Design the front cap of a paint spray gun. It wraps the paint in a ring of air, and air from two opposite sides then flattens the spray into a fan.

Measure back from the paint nozzle's tip. The tip is 2.8 mm across for 1.3 mm, then widens at 80 degrees to 10 mm. A 90 degree male cone on the nozzle, 13.6 mm across at 11.9 mm and 17.9 mm at 14 mm, locates the cap and parts the supplies: atomising air inside it, fan air outside it. The gun's front face is at 14.1 mm.

A clamp ring of 27.1 mm bore comes on from behind, with its front at 8.6 mm. Through a 0.8 mm PTFE washer it pulls on a sprung ring of 1.2 mm wire, 27 mm mean diameter, centred at 11.6 mm. The washer's 26.92 mm hole fits tightly round the cap and keeps the fan air in.

Air is at up to 5 bar. At 3.5 bar use no more than 400 L/min of free air, about 40% of it for the fan. The cap is washed in thinner. We need 30,000 a year.

Fan air has to arrive from the sides ahead of the nozzle, so two horns stand 7.2 mm beyond the centre face. Cutting them from solid bar would waste most of it; the cap is hot forged in CW617N brass, turned, drilled in a jig and chromed.

The 3.6 mm centre hole leaves a 0.4 mm gap round the tip, 4.0 mm² of air. The tip stands 0.3 mm proud of the face. Two 0.6 mm face holes add 0.6 mm². Each horn has a 1.2 and a 0.8 mm jet, 3.3 mm² in all, or 42% of the total. At about 42 L/min per mm² the 7.9 mm² uses some 330 L/min.

The horn jets lean 30 degrees forward and meet the axis about 8 and 11 mm ahead of the tip. A 2 mm feed runs up each horn from the outer chamber. The 90 degree seat and centre hole are cut in one chucking, so the gap stays even. The 27 mm skirt has a half-round groove for the wire.

CAD program (FreeCAD, mm):

```python
"""Air cap. Z runs back along its axis, and the paint nozzle's tip is at Z = -35.6."""

from math import cos, radians, sin, tan

import FreeCAD as App
import Part
from FreeCAD import Vector


def point(d, angle=118):
    """The height of a cone of that diameter, such as a drill's point."""
    return d / 2 / tan(radians(angle / 2))


STOCK, DRAFT = 1, 3  # on forgings
CAP_D, CAP_FACE_D, CAP_SPOT_D, CAP_HOLE = 27, 22, 10, 3.6
CAP_FACE, CAP_RIM, CAP_BACK = -35.3, -34, -22
HORN_ROOT, HORN_TIP, HORN_R, HORN_THICK, HORN_INSIDE = -28.5, -42.5, 18, 7, (10.3, 13)
CAP_ROOM_D, CAP_ROOM_END, CAP_SEAT = 14, -31.3, 1.5
WIRE_D = 1.2
WIRE_X = -24
HORN_FEED = ((9.9, CAP_BACK), (14.2, -40), 2)  # from and to (radius, z), diameter
HORN_JETS, JET_ANGLE = [(-39.8, 1.2), (-37, 0.8)], 30  # (z, diameter)
FACE_JET_D, FACE_JET_R = 0.6, 3.5


def polygon_face(points):
    return Part.Face(Part.makePolygon(points + points[:1]))


def turned(*corners):
    """A solid round Z through corners (diameter, z), closed along the axis."""
    profile = [(0, corners[0][1]), *[(d / 2, z) for d, z in corners if d], (0, corners[-1][1])]
    return polygon_face([Vector(r, 0, z) for r, z in profile]).revolve(Vector(0, 0, 0), Vector(0, 0, 1), 360)


def rod(d, start, end):
    return Part.makeCylinder(d / 2, end - start, Vector(0, 0, start))


def drilled(d, mouth, end):
    """A drilled hole along Z, at its full diameter from mouth to end."""
    return turned((d, mouth), (d, end), (0, end + point(d) * (1 if end > mouth else -1)))


def between(start, end, d, lead=3):
    """A drilled passage from one point to another."""
    way = Vector(*end) - Vector(*start)
    passage = drilled(d, -lead, way.Length)
    passage.Placement = App.Placement(Vector(*start), App.Rotation(Vector(0, 0, 1), way))
    return passage


def make_cap_forging():
    (root, tip), flange = HORN_INSIDE, CAP_D + 2 * STOCK + 0.6
    half = HORN_THICK / 2
    profile = [(root - 1.5, HORN_ROOT), (root, CAP_RIM), (tip, HORN_TIP), (HORN_R - 0.8, HORN_TIP), (HORN_R, HORN_ROOT)]
    horn = polygon_face([Vector(x, -half, z) for x, z in profile]).extrude(Vector(0, HORN_THICK, 0))
    # the two edges across the tip
    tip_edges = [
        e for e in horn.Edges
        if abs(e.CenterOfMass.z - HORN_TIP) < 1e-4 and abs(e.CenterOfMass.y) < 1e-4
    ]
    horn = horn.makeFillet(1.5, tip_edges)
    horns = horn.fuse(horn.mirror(Vector(0, 0, 0), Vector(1, 0, 0)))

    end = HORN_TIP - 1
    half_end = half - (HORN_ROOT - end) * tan(radians(DRAFT))
    section = [(-half, HORN_ROOT), (half, HORN_ROOT), (half_end, end), (-half_end, end)]
    drafted = polygon_face([Vector(-HORN_R - 1, y, z) for y, z in section]).extrude(Vector(2 * (HORN_R + 1), 0, 0))

    body = turned((4, CAP_FACE - 0.9), (CAP_FACE_D, CAP_RIM), (CAP_D - 1, HORN_ROOT - 2.5), (flange, HORN_ROOT), (flange - 0.8, CAP_BACK + STOCK))
    return body.fuse(horns.common(drafted)).removeSplitter()


def cap_jets():
    """(from, to, diameter) of the horns' feeds and jets and of the face holes."""
    holes = [HORN_FEED, ((FACE_JET_R, CAP_FACE), (FACE_JET_R, CAP_FACE + 3), FACE_JET_D)]
    for z, d in HORN_JETS:
        face = HORN_INSIDE[1] + (HORN_INSIDE[0] - HORN_INSIDE[1]) * (z - HORN_TIP) / (CAP_RIM - HORN_TIP)
        holes.append(((face, z), (face + 1.9 * cos(radians(JET_ANGLE)), z + 1.9 * sin(radians(JET_ANGLE))), d))
    return [((side * a[0], 0, a[1]), (side * b[0], 0, b[1]), d) for a, b, d in holes for side in (1, -1)]


wire_groove = Part.makeTorus(CAP_D / 2, WIRE_D / 2, Vector(0, 0, WIRE_X))

cap = make_cap_forging()
cap = cap.cut(rod(40, HORN_ROOT, 0).cut(turned((CAP_D, HORN_ROOT), (CAP_D, CAP_BACK - 0.4), (CAP_D - 0.8, CAP_BACK))))
cap = cap.cut(wire_groove)
cap = cap.cut(turned((CAP_ROOM_D + 2 * CAP_SEAT, CAP_BACK), (CAP_ROOM_D, CAP_BACK - CAP_SEAT)))  # cone seat
cap = cap.cut(drilled(CAP_ROOM_D, CAP_BACK, CAP_ROOM_END))
cap = cap.cut(rod(CAP_HOLE, CAP_FACE, CAP_BACK))
cap = cap.cut(rod(CAP_SPOT_D, HORN_TIP, CAP_FACE))
for hole in cap_jets():
    cap = cap.cut(between(*hole, 1))

result = cap.removeSplitter()
Part.show(result)
```
